Switchgear for a heated stirring tank needs a housing that stands up to a wet food hall.

Datum: middle of the outside of the back wall.

- The door is a pan, 192 × 381 mm inside, that laps over the open front. Its foam gasket, 7.5 mm wide, presses on the front edge.
- Two rails, 176 mm long, run across the back at 55 mm above and 80 mm below the middle, each held by M5 screws at ±80 mm.
- On the rails the deepest unit ends 118 mm from the datum; wires need about 30 mm beyond it.
- Eight cables enter through M20 glands. No entry may be on top.
- One side is fixed permanently to a stainless bracket.
- Contents up to 5 kg.
- 120 a year.

Water decides most of this. The box is a single pan of 304 stainless, laser cut and folded on four sides, with its corners welded shut, so the only openings are the front and the holes for screws and glands. Six gland holes are in the back and two in the bottom; none faces up.

It measures 189 × 378 mm, which leaves 1.5 mm all round inside the door, so the front edge lands on the gasket. The depth is 150 mm: 118 for the deepest unit and 32 for its wires.

At 1.5 mm the sheet folds tightly, welds well and carries the rails directly on four 5.5 mm holes. These holes go right through the back wall, and a bare M5 head does not seal the 0.5 mm of play round its screw: water would reach the mains switchgear. Each screw therefore has a rubber-faced stainless sealing washer, 2 mm thick, under its head on the outside, with the rubber against the wall. Washer, wall, 1 mm of rail and a 4.7 mm nut take 9.2 mm, so the screws are 10 mm long. Gland holes are 20.4 mm for M20. Small reliefs at the back corners let the four folds meet without tearing and are closed by the corner welds.

CAD program (CadQuery, mm):

```python
"""Control box."""

import cadquery as cq

THIN = 1.5
DOOR_W = 195
DOOR_H = 384
BOX_W = DOOR_W - 4 * THIN
BOX_H = DOOR_H - 4 * THIN
BOX_D = 150
RAIL_YS = (55, -80)
RAIL_SCREW_X = 80
BOTTOM_GLANDS, BACK_GLANDS = [(35, 50), (70, 80)], [(-60, -160), (-20, -160), (20, -160), (60, -160), (20, 150), (-25, 150)]
UP = (True, True, False)


def tray(w, h, depth):
    """A folded pan with its outside on z = 0."""
    # The corner seams and reliefs are welded shut; they are drawn open, as folded
    room = (
        cq.Workplane("XY", origin=(0, 0, THIN))
        .box(w - 2 * THIN, h - 2 * THIN, depth, centered=UP)
        .faces("<Z").edges().fillet(THIN)
    )
    pan = cq.Workplane("XY").box(w, h, depth, centered=UP).faces("<Z").edges().fillet(2 * THIN)
    return (
        pan.cut(room)
        .rarray(w, h, 2, 2).rect(4 * THIN, 4 * THIN).cutBlind(2 * THIN)  # corner relief
        .rarray(w, h, 2, 2).rect(2 * THIN + 0.4, 2 * THIN + 0.4).cutBlind(depth)
    )


result = (
    tray(BOX_W, BOX_H, BOX_D)
    .copyWorkplane(cq.Workplane("XY"))
    # M5 rail screws, each with a sealing washer under its head, outside
    .pushPoints([(x, y) for x in (-RAIL_SCREW_X, RAIL_SCREW_X) for y in RAIL_YS])
    .circle(2.75).cutBlind(2 * THIN)
    # M20 glands
    .pushPoints(BACK_GLANDS).circle(10.2).cutBlind(2 * THIN)
    .copyWorkplane(cq.Workplane("XZ", origin=(0, -BOX_H / 2, 0)))
    .pushPoints(BOTTOM_GLANDS).circle(10.2).cutBlind(-2 * THIN)
)
```
